- One of two caps that carry the ends of a belt idler's fixed axle and let it slide to tension the belt. 1,000 a year.
- Housing: a 55 H7 cross bore, open to the idler's room 14 mm below the side face, with a recess 58.5 x 1.5 mm at that face.
- Axle end: 12 mm round with two flats 10 mm apart, parallel to the sliding direction. It ends 4 mm below the side face.
- The axle must slide from 3.5 mm toward the belt to 1.2 mm away from it, measured from the bore's centre.
- An M5 cap screw, head 8.5 x 5 mm, lies in the sliding direction 8.5 mm below the side face, threaded into the axle. It comes in through a 9 mm hole in the housing, on the side away from the belt.
- The belt pulls each axle end with up to 1,200 N.
- The cap must not turn in its bore, and must come out for service.

The cap is a round plug, slotted for the axle and drilled across for its screw, so I turn it from 6061-T6 bar and mill the rest. It is anodised black.

The slot is 10.1 mm wide on the 10 mm flats, which keeps the axle from turning. It is 16.7 mm long: the 12 mm axle plus 4.7 mm of travel.

The screw's head seats 25 mm from the centre, while the plug's radius is 27.5 mm. Half of the 5 mm head therefore lies in the cap and half in the housing, and the screw itself keys the cap against turning. At 1,200 N the ring under the head, 33 mm², is pressed with 36 MPa.

The plug goes in 12.5 mm under the rim and ends level with the idler's room. The first 2 mm behind the rim are necked to 50 mm, and two notches in the rim let a blade in there to draw the cap out.

The part in FreeCAD (millimetres):

```python
"""Axle cap. It guides the idler's axle and seats its tension screw.

x points away from the belt and z out of the bore; z = 0 is the rim's underside, 1.5 mm below the housing's side face.
"""

import FreeCAD as App
import Part
from FreeCAD import Vector

RIGHT = Vector(1, 0, 0)
UP = Vector(0, 0, 1)

CLEARANCE = {2: 2.4, 2.5: 2.9, 3: 3.4, 4: 4.5, 5: 5.5, 6: 6.6}  # ISO 273 medium holes
LEAD_IN = 0.5  # chamfer on bores, spigots and shaft ends
SPIGOT_PLAY = 0.04  # on a pilot's diameter
PROFILE_PLAY = 0.3  # a side, where one profile lies in another


class Belt:
    """Size 60 unit with a toothed belt."""

    width = 60


PULLEY_BEARING = (35, 55, 10)  # 6907 C3
CAP_D, CAP_T, CAP_PLAY = 58.5, 1.5, 0.15
CAP_NOTCH = (10, 3)  # length and width; it goes through the rim
IDLER_BEARING = (12, 28, 8)
IDLER_WINDOW_W = 32  # the idler goes in with its flanges
AXLE_L = 52
AXLE_FLATS = (10, 10.5)
AXLE_CAP_L, AXLE_CAP_NECK = Belt.width / 2 - CAP_T - IDLER_WINDOW_W / 2, (50, 2)  # the neck lets a blade behind the rim
AXLE_RANGE, AXLE_PLAY = (-3.5, 1.2), 0.1  # it slides so far from the caps' middle
DRAW_Y, DRAW_SCREW = 21.5, (5, 30)  # from outside they draw the axle back and tension the belt to 800 N a run
DRAW_SEAT, DRAW_BORE = 25, 9  # a head lies half in the cap and half in the housing, and so keys them together


def turned(corners):
    """A solid about z from its half section (radius, z)."""
    points = [Vector(x, 0, z) for x, z in corners]
    face = Part.Face(Part.makePolygon(points + points[:1]))
    return face.revolve(Vector(0, 0, 0), UP, 360)


def cap_slots(length, wide):
    """Two, in a cap's rim."""
    slots = []
    for y in (-CAP_D / 2, CAP_D / 2):
        x = length / 2 - wide
        outline = Part.Wire([
            Part.LineSegment(Vector(-x, y - wide, 0), Vector(x, y - wide, 0)).toShape(),
            Part.Arc(Vector(x, y - wide, 0), Vector(length / 2, y, 0), Vector(x, y + wide, 0)).toShape(),
            Part.LineSegment(Vector(x, y + wide, 0), Vector(-x, y + wide, 0)).toShape(),
            Part.Arc(Vector(-x, y + wide, 0), Vector(-length / 2, y, 0), Vector(-x, y - wide, 0)).toShape(),
        ])
        slots.append(Part.Face(outline).extrude(UP * CAP_T))
    return slots


def axle_slot():
    length = AXLE_RANGE[1] - AXLE_RANGE[0] + IDLER_BEARING[0]
    width = AXLE_FLATS[0] + AXLE_PLAY
    corner = Vector(sum(AXLE_RANGE) / 2 - length / 2, -width / 2, -AXLE_CAP_L)
    slot = Part.makeBox(length, width, axle_slot_depth(), corner)
    return slot.makeFillet(3.2, [e for e in slot.Edges if e.BoundBox.ZLength > 1])


def axle_slot_depth():
    return (AXLE_L - IDLER_WINDOW_W) / 2 + PROFILE_PLAY


rim, r, (neck_d, neck_l) = CAP_D / 2 - CAP_PLAY, (PULLEY_BEARING[1] - SPIGOT_PLAY) / 2, AXLE_CAP_NECK
cap = turned([
    (0, -AXLE_CAP_L), (r - LEAD_IN, -AXLE_CAP_L), (r, LEAD_IN - AXLE_CAP_L), (r, -neck_l),
    (neck_d / 2, -neck_l), (neck_d / 2, 0), (rim, 0), (rim, CAP_T), (0, CAP_T),
])
for slot in cap_slots(*CAP_NOTCH):
    cap = cap.cut(slot)
cap = cap.cut(axle_slot())

draw_z = DRAW_Y + CAP_T - Belt.width / 2
cap = cap.cut(Part.makeCylinder(DRAW_BORE / 2, rim - DRAW_SEAT, Vector(DRAW_SEAT, 0, draw_z), RIGHT))
cap = cap.cut(Part.makeCylinder(CLEARANCE[DRAW_SCREW[0]] / 2, rim, Vector(0, 0, draw_z), RIGHT))

result = cap
Part.show(result)
```
